The glass cover of a Victorian-style lamp ends in a leafy ornament, which is also the nut that holds the cap's pieces together. It sits on a collar with a flat top 23 mm across; through the collar's 6.6 mm hole an M6 x 1 screw, driven from below, stands out 8.8 mm. Some owners will lift the whole 1.25 kg cover by this piece, so it should offer fingers a hold and no sharp point. It is the highest thing on a lamp that tips easily, so weight counts. The maker needs 100 a year.

Curled leaves with narrow gaps settle the process. The gaps are about 1.5 mm, too fine for a sand mould, and milling them would take long. Investment casting in brass CC754S gives them directly, and the wax tool is affordable at 100 a year.

The stem is 57.5 mm high. It stands on a base 11 mm across, well inside the 23 mm collar, and tapers to a blunt, rounded tip. Three pairs of leaves, 7.3 mm apart, curl up and outward, each 3.2 mm thick and ending in a flattened bead. Across the beads it measures about 21 mm, which gives fingers something to pull on. The slim stem keeps the weight down.

The casting is gated on the base, which is faced afterwards anyway. There it is drilled and tapped M6, 12 mm deep, so the screw's 8.8 mm never reaches the end of the thread. About 1.6 mm of brass remains round the thread at the slimmest place.

The part in FreeCAD (millimetres):

```python
"""Finial."""

import math

import FreeCAD as App
import Part
from FreeCAD import Vector

TAP_ROOM = 2  # drilled on under a tap
FINIAL = [(5.5, 0), (5.5, 5, 0.8), (6.4, 6, 0.8), (6.4, 7.5, 0.8), (5, 8.5, 0.8), (4.7, 10, 0.8), (5.3, 11, 0.8), (4.6, 12, 0.8),
          (4.4, 15, 8), (6.6, 22, 2), (3.8, 24, 1), (3.5, 45, 30), (1.2, 57.5, 1), (0, 57.5)]
FINIAL_SCREW = 6
FINIAL_PITCH = 1
FINIAL_TAP = 12
LEAF_PAIRS, LEAF_Z, LEAF_PITCH = 3, 27.3, 7.3
LEAF_X, LEAF_CURL, LEAF_R, LEAF_SWEEP, LEAF_BEAD, LEAF_T = 5, 3.3, 1.6, 155, 2.6, 4.5  # each leaf curls out of the stem and ends in a bead


def polar(r, angle):
    return r * math.cos(math.radians(angle)), r * math.sin(math.radians(angle))


def outline(rows):
    """Lines and arcs through the rows, in the XZ plane."""
    points = [Vector(row[0], 0, row[1]) for row in rows]
    edges = []
    last = points[0]
    for before, corner, after, row in zip(points, points[1:], points[2:], rows[1:]):
        if len(row) < 3:
            edges.append(Part.LineSegment(last, corner).toShape())
            last = corner
            continue
        r = row[2]
        back = (before - corner).normalize()
        ahead = (after - corner).normalize()
        half = back.getAngle(ahead) / 2
        start = corner + back * (r / math.tan(half))
        middle = corner + (back + ahead).normalize() * (r / math.sin(half) - r)
        end = corner + ahead * (r / math.tan(half))
        edges.append(Part.LineSegment(last, start).toShape())
        edges.append(Part.Arc(start, middle, end).toShape())
        last = end
    edges.append(Part.LineSegment(last, points[-1]).toShape())
    return Part.Wire(edges)


def turned(rows):
    """The solid that an outline, ending on the axis, sweeps about Z."""
    closed = rows + [(0, 0)]
    if rows[0] != (0, 0):
        closed.append(rows[0])
    return Part.Face(outline(closed)).revolve(Vector(0, 0, 0), Vector(0, 0, 1), 360)


def drilled(d, depth):
    """A blind hole from z = 0 upward, with the drill's point."""
    return turned([(d / 2, 0), (d / 2, depth), (0, depth + 0.3 * d)])


def tapped(d, pitch, depth):
    """A blind thread from z = 0 upward, with room for the tap's lead."""
    thread = Part.makeCylinder(d / 2, depth)
    return drilled(d - pitch, depth + TAP_ROOM).fuse(thread)


def bead(x, z, r, t):
    """The flattened ball in which a leaf ends."""
    ball = turned([(0, 0), (r, 0, t / 2 - 0.2), (r, t, t / 2 - 0.2), (0, t)])
    return ball.rotated(Vector(0, 0, 0), Vector(1, 0, 0), 90).translated(Vector(x, t / 2, z))


def finial_casting():
    x, z = polar(LEAF_CURL - 0.3, 180 - LEAF_SWEEP)
    circle = Part.Circle(Vector(LEAF_X - LEAF_CURL, 0, 0), Vector(0, 0, 1), LEAF_R).toShape()
    leaf = Part.Face(Part.Wire(circle)).revolve(Vector(LEAF_X, 0, 0), Vector(0, 1, 0), LEAF_SWEEP)
    leaf = leaf.fuse(bead(LEAF_X + x, z, LEAF_BEAD, LEAF_T))
    finial = turned(FINIAL)
    for k in range(LEAF_PAIRS):
        for side in (0, 180):
            finial = finial.fuse(
                leaf.rotated(Vector(0, 0, 0), Vector(0, 0, 1), side).translated(Vector(0, 0, LEAF_Z + k * LEAF_PITCH))
            )
    return finial


result = finial_casting().cut(tapped(FINIAL_SCREW, FINIAL_PITCH, FINIAL_TAP))
Part.show(result)
```
